Motor controllers, flat boxes of 56 x 26 x 9 mm and 28 g, have to sit steadily along a round carbon boom of 25 mm diameter, in the air stream below a rotor. Something must fill the space between box and tube. Two cable ties, 3.6 mm wide and 16 mm each side of the middle, will go round box and tube together. The box may sit beside the boom or beneath it, and the wires leave at its two ends. The boom shakes with the rotors. There are eight boxes on each aircraft, which makes 24 a year.

A flat box on a round tube touches along one line and would rock. This piece gives it a flat seat on one side and a matching trough of 25 mm diameter on the other. The trough holds 88° of the tube's round, enough to stop rolling once the ties are tight, and it can be put on anywhere along the boom.

The load is only a light box and the pull of two ties, so I sinter it in PA12 with the box's seat upright. It is 5 mm high and 1.5 mm thick over the crown of the tube, which keeps the box close in.

At 48 x 22 mm it is smaller than the box all round, so the ties bear on the box and its wires stay clear. The seat is long enough to lie under both ties.

The part in build123d (millimetres):

```python
"""Cradle. Seats a flat controller on the round tube."""

from build123d import *

BOOM_D = 25
ESC, CRADLE_FLOOR, CRADLE_LIP = (56, 26, 9), 14, 9


def rod(d, a, b):
    a, b = Vector(a), Vector(b)
    return Solid.make_cylinder(d / 2, (b - a).length, Plane(a, z_dir=b - a))


def trough(length=400):
    return rod(BOOM_D, (-length / 2, 0, 0), (length / 2, 0, 0))


with BuildPart() as p:
    with BuildSketch(Plane.XY.offset(CRADLE_LIP)):
        RectangleRounded(ESC[0] - 8, ESC[1] - 4, 2)
    extrude(amount=CRADLE_FLOOR - CRADLE_LIP)
    add(trough(), mode=Mode.SUBTRACT)

result = p.part
```
